This part keeps a swinging tow link on its fixed pin and gives the pin's bolt something to be wired to, so that the bolt cannot work loose at sea. The pin's end is 43.8 mm across, or 42.8 mm inside its chamfer, with a 21 mm bore for an M20 bolt that clamps with 90 kN through a 37 mm hard washer, and a 5 mm dowel stands 6 mm out of it, 16 mm from the centre; the link's bearing flange, 64 mm in diameter, turns just under the part. A bridle leg that leans the wrong way could push the link outward with 5 kN, the locking wire is 0.8 mm thick, and four are required each year.

The part is a thick disc of 316, cut by laser from 12.7 mm plate and then drilled. The bolt's 90 kN passes through it: about 127 MPa under the hard washer and 84 MPa on the pin's end, both below the steel's yield.

It is 78 mm across, so it covers the whole bearing flange and stops the link. The flange overhangs the pin by about 10 mm, and at this thickness 5 kN hardly bends the disc.

A 5.1 mm hole takes the dowel, which stops the disc turning. The hole lies under the hard washer, so the dowel cannot come out.

For the wire there are six 3 mm holes on a 70 mm circle. They lie outside the turning flange, so the wire can pass through and round the rim without being rubbed. With a hole every 60 degrees, one is always near the right angle to pull the bolt tight.

CAD program (build123d, mm):

```python
"""Pin washer. Keeps the link on. It is dowelled to the pin, and the bolt's head is wired to one of the holes in its rim."""

import math
from build123d import *

Z = Vector(0, 0, 1)
LUG_T = 12.7
CLEAR = {3: 3.4, 4: 4.5, 5: 5.5, 6: 6.6, 8: 9, 10: 11, 12: 13.5, 20: 21}
FOOT_D = 78
PIN_DOWEL_AT = (-16, 0)
LOCK_HOLE = 3
LOCK_PCD = 70
LOCK_HOLES = 6
LOCK_ANGLE = 30
DOWEL_D = 5
DOWEL_PLAY = 0.1


def polar(radius, angle):
    return Vector(radius * math.cos(math.radians(angle)), radius * math.sin(math.radians(angle)))


def ring_of(pcd, count, first=0):
    return [polar(pcd / 2, first + 360 * k / count) for k in range(count)]


def plate(sketch, thickness):
    with BuildPart() as piece:
        extrude(sketch, thickness, dir=Z)
    return piece.part


with BuildSketch() as outline:
    Circle(FOOT_D / 2)
    for diameter, places in ((CLEAR[20], [(0, 0)]), (DOWEL_D + DOWEL_PLAY, [PIN_DOWEL_AT]), (LOCK_HOLE, ring_of(LOCK_PCD, LOCK_HOLES, LOCK_ANGLE))):
        with Locations(*places):
            Circle(diameter / 2, mode=Mode.SUBTRACT)

result = plate(outline.sketch, LUG_T)
```
